The frame is the middle shell of a servo motor. It holds the wound steel core and leads its heat out, at least 25 W. Datum: front joint face z = 0, shaft axis; the rear joint is at z −30.

The core is 73.09 to 73.18 mm across and lies from z −8.5 to −25.5. It must stay put under 1.91 N m at 85 °C. A notch in its rim at −x takes a solid 2 mm pin at z −23. The front neighbour enters with a 72 mm spigot, 3.5 mm long, and the rear one with a 73 mm spigot, 3.2 mm long. Both carry O-rings.

Four M4 screws pass at (21, 35.5) and every quarter turn. A 5 mm pin enters the rear face 4 mm deep at (35.5, 21). Outside, the neighbours are 80 mm across flats. M6 heads, 10 mm across, pass along the corners on a 90 mm circle. IP55; 20,000 a year.

Everything here runs parallel to the axis, so a slice of 6063-T6 extrusion gives the outside, the corner channels and the screw passages without draft. The 71 mm bore of the profile leaves 0.5 mm a side for boring to 72 mm.

From the rear the bore is 73 H7, up to z −8.5. The 0.5 mm step there stops the core. The frame is shrunk on: at 160 °C it opens by 23e-6 × 140 × 73 = 0.24 mm, more than the largest overlap of 0.18 mm. At 85 °C it has grown 0.05 mm more than the steel, which leaves little of the smallest overlap of 0.06 mm. The pin therefore secures the core against turning.

The pin's hole is reamed to 1.98 mm, so the solid pin is tight and closes the wall. The wall is 3.5 mm thick at the flats. Passages are 4.5 mm, and the one for the 5 mm pin is drilled out at the rear.

The part in CadQuery (millimetres):

```python
"""Stator frame. z = 0 is its front joint face; the constants in _AT count from the motor's mounting face, 12 mm in front of it."""

import cadquery as cq

SIDE = 80
LOBE, LOBE_R, CHANNEL_R = 25.5, 3, 7  # half width of a flat, its edge, and the root of the corner channel
FRAME_AT = -12
PLATE_AT = -42
FRAME_L = FRAME_AT - PLATE_AT
SCREW_OUT, SCREW_ACROSS = 35.5, 21  # a passage in each of the eight lobes: four take screws, one the 5 mm pin, and three stay empty
LEAD_IN = 0.4
SMALL_BORE = 72
LARGE_BORE = 73
DOWEL_D = 5
DOWEL_IN = 4
PIN_D = 2
PIN_L = 4
STATOR_PIN_AT = -35
STATOR_PIN_HOLE = PIN_D - 0.02  # reamed: the core's pin is solid and tight, and shuts the frame's wall
STACK_AT = -20.5


def pinwheel(x, y):
    return [(x, y), (-y, x), (-x, -y), (y, -x)]


TIES = pinwheel(SCREW_ACROSS, SCREW_OUT)
COVER_SCREWS = pinwheel(SCREW_OUT, SCREW_ACROSS)
DOWEL = COVER_SCREWS[0]


def reach(edge):
    """How far out an upright edge stands, along x or y."""
    center = edge.Center()
    return max(abs(center.x), abs(center.y))


def body(length):
    """The body of all housings, back from z = 0: a square with a channel at each corner."""
    return (
        cq.Workplane("XY")
        .rect(SIDE, 2 * LOBE)
        .extrude(-length)
        .union(cq.Workplane("XY").rect(2 * LOBE, SIDE).extrude(-length))
        .edges("|Z")
        .filter(lambda e: reach(e) < LOBE + 1)
        .fillet(CHANNEL_R)
        .edges("|Z")
        .filter(lambda e: reach(e) > SIDE / 2 - 1)
        .fillet(LOBE_R)
    )


def mouth(d, face, way, depth):
    """The outline of a bore with its lead-in, from the face inward; way is +1 if the face looks forward."""
    return [(d / 2 + LEAD_IN, face), (d / 2, face - way * LEAD_IN), (d / 2, face - way * depth)]


def bore_cut(path):
    """What a boring bar takes out along that outline."""
    return (
        cq.Workplane("XZ")
        .polyline([(0, path[0][1]), *path, (0, path[-1][1])])
        .close()
        .revolve(360, (0, 0), (0, 1))
    )


FRAME_VOID = 4.5
FRAME_SEAT = [*mouth(LARGE_BORE, -FRAME_L, -1, STACK_AT - PLATE_AT), (SMALL_BORE / 2, STACK_AT - FRAME_AT), (SMALL_BORE / 2, -LEAD_IN), (SMALL_BORE / 2 + LEAD_IN, 0)]

passages = (
    cq.Workplane("XY")
    .pushPoints(TIES + COVER_SCREWS)
    .circle(FRAME_VOID / 2)
    .extrude(-FRAME_L)
)
dowel_hole = (
    cq.Workplane("XY", origin=(0, 0, -FRAME_L))
    .pushPoints([DOWEL])
    .circle(DOWEL_D / 2)
    .extrude(DOWEL_IN + 1)
)
# for the core's pin, through the flat at -x
pin_hole = (
    cq.Workplane("YZ", origin=(-SIDE / 2, 0, STATOR_PIN_AT - FRAME_AT))
    .circle(STATOR_PIN_HOLE / 2)
    .extrude(2 * PIN_L)
)

result = (
    body(FRAME_L)
    .cut(passages)
    .cut(bore_cut(FRAME_SEAT))
    .cut(dowel_hole)
    .cut(pin_hole)
)
```
